A camera drone's video transmitter runs hot and needs a belly plate that cools it. Take the plate's top face as zero height and the drone's centre as origin, x forward, y left.

Four M3 screws from below pass through at (40, 0), (0, ±31) and (−47.5, 0) into 4.6 mm posts that land on the top face. The propeller ducts' walls reach 48.1 mm from the motor axes at (±52.65, ±55.5); stay outside them. The floor is 11 mm down, and 3 mm must stay free.

The transmitter, 30.5 × 32.5 × 14.5 mm with M2 holes on a 20 mm square, is centred on (−6, 0). Its port edge, a long one, faces front left at 45°. Its top may stand 9 mm above zero at most. From below, a plug must reach the port and a finger the button opposite. A retainer is screwed down at (19, 0) and (−31, 0), and a port cover at (20.0, 9.3) and (−2.7, 24.5), all M2. Build rate: 3,000 a year.

Two heights settle the form. The transmitter must sink at least 5.5 mm, and nothing may hang lower than 8. A tub 7 mm deep with a 1.3 mm floor does both: the transmitter's top comes to 8.8 mm and the belly stays 4 mm off the ground. Under a flat floor, a usual M2 button head of 1.3 mm would hang 8.3 mm down, so the screws that go up into the transmitter have seats sunk 0.5 mm: their heads end 7.8 mm down and bear on 0.8 mm of metal.

I mill it from 7075, which carries heat well and holds the small M2 threads, and anodise it. The tub is 34 × 35.5 mm outside with 1.25 mm walls, 0.94 at the corners. Its inner corners have a 1 mm radius, which clears a transmitter with square corners by 0.1 mm; on a radius of 1.6 mm it would catch by 0.14 mm. It follows the transmitter's 45° turn, so its sides lie along the flange's hollow edges, which run 49.6 mm from the motors.

The flange is 2 mm thick, thinned to 1.3 between rim and ribs. Twelve vents, 2 mm wide, open the tub's floor. A 20.2 mm wide notch runs through floor and flange up to the port, and a window in the floor exposes the button.

The part in build123d (millimetres):

```python
"""Heat sink."""

from functools import cache
from math import radians, sin, sqrt, tan
from build123d import *

WHEELBASE = 153
MOTOR_Y = 55.5
MOTOR_X = sqrt((WHEELBASE / 2) ** 2 - MOTOR_Y ** 2)
MOTORS = [(sx * MOTOR_X, sy * MOTOR_Y) for sx in (1, -1) for sy in (1, -1)]
NOSE_POST_X, TAIL_POST_X, SIDE_POST_Y = 40, -47.5, 31
POSTS = [(NOSE_POST_X, 0), (0, SIDE_POST_Y), (0, -SIDE_POST_Y), (TAIL_POST_X, 0)]
M2 = 2
CLEAR_M2 = 2.2
CLEAR_M3 = 3.2
SINK_T, SINK_RELIEF, SINK_RIM, SINK_RIB = 2, 0.7, 1.3, 1.6
SINK_EDGE_R = 49.6  # its four hollow sides run about the motors
SINK = [(44.3, 0, 3.5), (38, 8.4), (9, 31.9), (0, 34.6, 12), (-9, 31.9), (-45, 6.2), (-52.6, 0, 3.3)]
TUB_X, TUB_TURN = -6, 45
TUB_L, TUB_W, TUB_H, TUB_WALL, TUB_FLOOR = 34, 35.5, 7, 1.25, 1.3  # takes a transmitter of 30.5 x 32.5
TUB_R, TUB_INNER_R, TUB_CHAMFER = 3, 1, 0.6  # the inner radius clears a transmitter with square corners
SHELF_L, SHELF_W, SHELF_H = 16.4, 43, 4.5  # room for the transmitter's plugs
VENT_W, VENT_PITCH, VENT_STARTS = 2, 4, (13.5, 9.3, 9.3, 9.3, 9.3, 13.5)
VTX_SQUARE = 20  # standard transmitter pattern
VTX_SEAT_D, VTX_SEAT_DEPTH = 3.8, 0.5  # sunk seats keep the heads of the transmitter's screws within 8 of the top face
BADGE_D, BADGE_DEPTH = 12, 0.4
PORT_U, PORT_V = 15, (-8.5, 11.7)  # notch for the transmitter's USB port and card: it runs through the floor up to the transmitter's face
BUTTON_WINDOW = (-14, -2.5, 12, 3.5)  # inner edge, middle, length, height
RIM_GAP = 17  # a finger reaches the button through the rim
LAMP_HOLE, LAMP_HOLE_D, LAMP_HOLE_DEPTH = (-TUB_L / 2, 7.8, -4.3), 2.2, 2  # beside the window, for the transmitter's status lamp
RETAINER_HOLE = 25
COVER_HOLES = [(25, -11.8), (19.6, 15)]
GILLS, GILL_L = [(6.6, -21.5), (9.4, -18.6), (12.2, -15.7)], 4.4
SINK_WINDOWS = [[(15.3, -14, 1.1), (29, -6, 1.1), (27, -3.6, 1.1), (20, -3.8, 3), (15.3, -8, 2)],
                [(16.8, 3.4, 1.1), (28, 3, 1.1), (28, 5.3, 1.1), (20.5, 7.8, 2)]]
SINK_SLIT = ((-35.3, -4.1), (-29.7, -5.9), 2.2)
SINK_HOLES = [(-37, 3.7, 2.2), (-32.6, 4.7, 3), (-28.3, 6.6, 3.2)]
MIN = (Align.CENTER, Align.CENTER, Align.MIN)
FAR = 150


def rounded(corners):
    """A face with straight sides through corners (x, y) or (x, y, radius)."""
    if sum(a[0] * b[1] - a[1] * b[0] for a, b in zip(corners, [*corners[1:], corners[0]])) < 0:
        corners = corners[::-1]
    points, turns, edges = [Vector(c[0], c[1]) for c in corners], [], []
    for i, (corner, p) in enumerate(zip(corners, points)):
        r = corner[2] if len(corner) > 2 else 0
        back, on = (points[i - 1] - p).normalized(), (points[(i + 1) % len(points)] - p).normalized()
        half = radians(back.get_angle(on)) / 2
        turns.append((p + back * (r / tan(half)), p + (back + on).normalized() * (r / sin(half) - r), p + on * (r / tan(half))) if r else (p,))
    for turn, following in zip(turns, [*turns[1:], turns[0]]):
        if len(turn) == 3:
            edges.append(Edge.make_three_point_arc(*turn))
        edges.append(Edge.make_line(turn[-1], following[0]))
    return Face(Wire(edges))


def flipped(corners):
    return [(c[0], -c[1], *c[2:]) for c in corners]


def symmetric(half):
    """The whole outline of a shape whose left half is given."""
    return [*half, *flipped([c for c in half if c[1]])[::-1]]


def milled(face, radius=1.05):
    """A pocket's outline with the round corners that a cutter leaves; an island's, if the radius is negative."""
    pocket = Face(face.outer_wire().offset_2d(-radius).offset_2d(radius))
    return pocket if pocket.normal_at().Z > 0 else -pocket


TUB = Pos(TUB_X, 0) * Rot(0, 0, TUB_TURN)  # the tub's directions: u toward the port notch, v along it


def on_tub(u, v):
    return tuple((TUB * Pos(u, v)).position)[:2]


def retainer_holes():
    return [(TUB_X + s * RETAINER_HOLE, 0) for s in (1, -1)]


def sink_taps():
    """M2 for the retainer and the access cover."""
    return [*retainer_holes(), *[on_tub(*p) for p in COVER_HOLES]]


def transmitter_holes():
    return [on_tub(su * VTX_SQUARE / 2, sv * VTX_SQUARE / 2) for su in (1, -1) for sv in (1, -1)]


def port_notch(grown=0):
    u, v0, v1 = PORT_U - grown, PORT_V[0] - grown, PORT_V[1] + grown
    return TUB * rounded([(u, v0, 1.6), (50, v0), (50, v1), (u, v1, 1.6)])


def sink_outline(inset=0):
    """The flange with its port notch, or what lies this far inside its edge."""
    with BuildSketch() as outline:
        add(rounded(symmetric(SINK)))
        if inset:
            offset(amount=-inset)
        with Locations(*MOTORS):
            Circle(SINK_EDGE_R + inset, mode=Mode.SUBTRACT)
        add(port_notch(inset), mode=Mode.SUBTRACT)
    return outline.face()


def tub_outline(wall=0, shelves=True):
    """The tub's plan, outside or this far inside, with or without the two shelves."""
    u, v, a, b = TUB_L / 2 - wall, TUB_W / 2 - wall, SHELF_L / 2 - wall, SHELF_W / 2 - wall
    corner = TUB_INNER_R if wall > 0 else TUB_R - wall
    shelf = [(a, v, 1.6), (a, b, 1.6), (-a, b, 1.6), (-a, v, 1.6)] if shelves else []
    return TUB * rounded(symmetric([(u, v, corner), *shelf, (-u, v, corner)]))


@cache
def sink_reliefs():
    """The shallow fields between the rim and the ribs of the flange's underside."""
    with BuildSketch() as fields:
        add(sink_outline(SINK_RIM))
        with Locations(TUB * Pos(-TUB_L / 2, BUTTON_WINDOW[1])):
            Rectangle(9, RIM_GAP, align=(Align.MAX, Align.CENTER))
        add(tub_outline(-0.3), mode=Mode.SUBTRACT)
        Rectangle(2 * FAR, SINK_RIB, mode=Mode.SUBTRACT)
        Rectangle(SINK_RIB, 2 * FAR, mode=Mode.SUBTRACT)
        with Locations(*POSTS):
            Circle(3.6, mode=Mode.SUBTRACT)
        with Locations(*sink_taps()):
            Circle(2.2, mode=Mode.SUBTRACT)
    return [milled(field) for field in fields.faces() if field.area > 30]


def vent_slots():
    """Six vents through each side of the tub's floor, as centre lines in the tub's directions."""
    first = -VENT_PITCH * (len(VENT_STARTS) - 1) / 2
    return [((first + k * VENT_PITCH, s * start), (first + k * VENT_PITCH, s * (TUB_W / 2 + 0.3))) for s in (1, -1) for k, start in enumerate(VENT_STARTS)]


def flange_slots():
    """Centre lines and widths of the slits in the flange."""
    d = (GILL_L - VENT_W) / 2 * sqrt(0.5)
    return [((x - d, y + d), (x + d, y - d), VENT_W) for x, y in GILLS] + [SINK_SLIT]


def slot(a, b, width):
    with BuildSketch() as face:
        SlotCenterPoint(((a[0] + b[0]) / 2, (a[1] + b[1]) / 2), b, width)
    return face.face()


def button_window():
    edge, middle, length, _ = BUTTON_WINDOW
    return TUB * rounded([(edge, middle - length / 2, 1.1), (edge, middle + length / 2, 1.1), (-TUB_L / 2 - 1.3, middle + length / 2, 1.1), (-TUB_L / 2 - 1.3, middle - length / 2, 1.1)])


def port_opening():
    return TUB * rounded([(TUB_L / 2 - 4, PORT_V[0], 1.6), (TUB_L / 2 + 4, PORT_V[0], 1.6), (TUB_L / 2 + 4, PORT_V[1], 1.6), (TUB_L / 2 - 4, PORT_V[1], 1.6)])


with BuildPart() as sink:
    extrude(tub_outline(shelves=False), amount=-TUB_H)
    chamfer(sink.faces().sort_by(Axis.Z)[0].edges(), TUB_CHAMFER)
    extrude(tub_outline(), amount=-SHELF_H)
    extrude(sink_outline(), amount=SINK_T, dir=(0, 0, -1))
    for field in sink_reliefs():
        extrude(Pos(0, 0, -SINK_T) * field, amount=SINK_RELIEF, dir=(0, 0, 1), mode=Mode.SUBTRACT)
    # the transmitter's bed, its shelves and the way to its port
    extrude(tub_outline(TUB_WALL), amount=TUB_FLOOR - SHELF_H, mode=Mode.SUBTRACT)
    extrude(tub_outline(TUB_WALL, shelves=False), amount=TUB_FLOOR - TUB_H, mode=Mode.SUBTRACT)
    extrude(port_opening(), amount=TUB_FLOOR - TUB_H, mode=Mode.SUBTRACT)
    extrude(port_notch(), amount=-TUB_H, mode=Mode.SUBTRACT)
    # vents, the window for the pairing button, and the round field
    for a, b in vent_slots():
        extrude(Pos(0, 0, -TUB_H) * TUB * slot(a, b, VENT_W), amount=TUB_H - SHELF_H, mode=Mode.SUBTRACT)
    extrude(Pos(0, 0, -TUB_H) * button_window(), amount=BUTTON_WINDOW[3], mode=Mode.SUBTRACT)
    with Locations(TUB * Pos(LAMP_HOLE) * Rot(0, -90, 0)):
        Hole(LAMP_HOLE_D / 2, LAMP_HOLE_DEPTH)
    with Locations((TUB_X, 0, -TUB_H)):
        Cylinder(BADGE_D / 2, BADGE_DEPTH, align=MIN, mode=Mode.SUBTRACT)
    with BuildSketch():
        add([slot(*line) for line in flange_slots()])
        add([rounded(window) for window in SINK_WINDOWS])
        for x, y, d in SINK_HOLES:
            with Locations((x, y)):
                Circle(d / 2)
    extrude(amount=-SINK_T, mode=Mode.SUBTRACT)
    with Locations(*POSTS):
        Hole(CLEAR_M3 / 2)
    with Locations(*transmitter_holes()):
        Hole(CLEAR_M2 / 2)
    with Locations(*[(x, y, -TUB_H) for x, y in transmitter_holes()]):
        Cylinder(VTX_SEAT_D / 2, VTX_SEAT_DEPTH, align=MIN, mode=Mode.SUBTRACT)
    with Locations(*sink_taps()):
        Hole(M2 / 2)

result = sink.part
```
